A 200 mm high stand carries a small air-driven dispensing valve whose needle must meet a screw's thread in the same place after every refit. You are designing its foot, between bench and stand. The bench top is the datum.

The stand's bottom plate lies at 14 mm. It is 82 wide with a rounded front of 41 mm radius, is open in the middle over 31 mm, and has four M4 threads, 6 deep, on a 52 circle, turned 45° from the bench bolts. Its screws can't come from above.

Bench fixings come from below: four M6 bolts on a 66 circle, and two 4 mm dowels on the same circle, turned 22.5° from the bolts. The cylinder pushes with at most 100 N, up and down. Thread locker may drip on it. There is free bench for 60 mm round the axis. Yearly number: 800.

All screws come from below, so the foot is a plain turned disc, and only the four M4 holes open in its top. I use 6061-T6 bar, anodised against drips.

The height is 14. Four M4 screws sit in counterbores 8 across and 7 deep; the remaining 7 mm lets a 12 mm screw reach 5 mm into the plate. The M6 threads are 8 deep and their drill stops short of the top, so drips can't reach the bench bolts that way.

Two reamed holes, 8 deep, take the dowels and bring the needle back to its place. The bolts then only clamp: 100 N is little for four M6.

The upper part is 82 across, flush with the plate's round front. Below it the disc widens to a 100 mm rim, 5 high with a sloping top, so the stand bears on the bench 50 mm from its axis instead of 41.

CAD program (OpenSCAD, mm):

```openscad
// Stand foot.

$fn = 96;

LEAD_IN = 0.5;
GAP = 0.5;
PITCH = 1;  // M6
CLEAR = 4.5;  // M4
POINT = 0.3;  // a 118 degree point's length over the drill's diameter
FOOT_D = 100;
FOOT_H = 14;
STAND_W = 82;
FOOT_PCD = 52;
FOOT_BOLTS = 66;
eps = 0.01;

module bolt_circle(pcd, count, start = 0)
    for (k = [0 : count - 1])
        rotate(start + 360 * k / count)
            translate([pcd / 2, 0, 0])
                children();

// A drilled hole, up from the sole, that is wider for the first part of its depth.
module hole(drill, depth, wide, wide_depth)
    rotate_extrude()
        polygon([
            [0, -eps],
            [wide / 2, -eps],
            [wide / 2, wide_depth],
            [drill / 2, wide_depth],
            [drill / 2, depth],
            [0, depth + POINT * drill]
        ]);

module tapped(m, pitch, deep)
    hole(m - pitch, deep + 3 * pitch, m, deep);

module dowelled(d, deep)
    hole(d - 0.2, deep + 1, d, deep);

module stand_foot_holes() {
    // sole screws
    bolt_circle(FOOT_PCD, 4, 45) hole(CLEAR, FOOT_H + GAP, 8, 7);
    // bench threads
    bolt_circle(FOOT_BOLTS, 4) tapped(6, PITCH, 8);
    // bench dowels
    bolt_circle(FOOT_BOLTS, 2, 22.5) dowelled(4, 8);
}

difference() {
    rotate_extrude($fn = 192)
        polygon([
            [0, 0],
            [FOOT_D / 2 - LEAD_IN, 0],
            [FOOT_D / 2, LEAD_IN],
            [FOOT_D / 2, 5],
            [STAND_W / 2 + 2, 9],
            [STAND_W / 2, 9],
            [STAND_W / 2, FOOT_H - LEAD_IN],
            [STAND_W / 2 - LEAD_IN, FOOT_H],
            [0, FOOT_H]
        ]);
    stand_foot_holes();
}
```
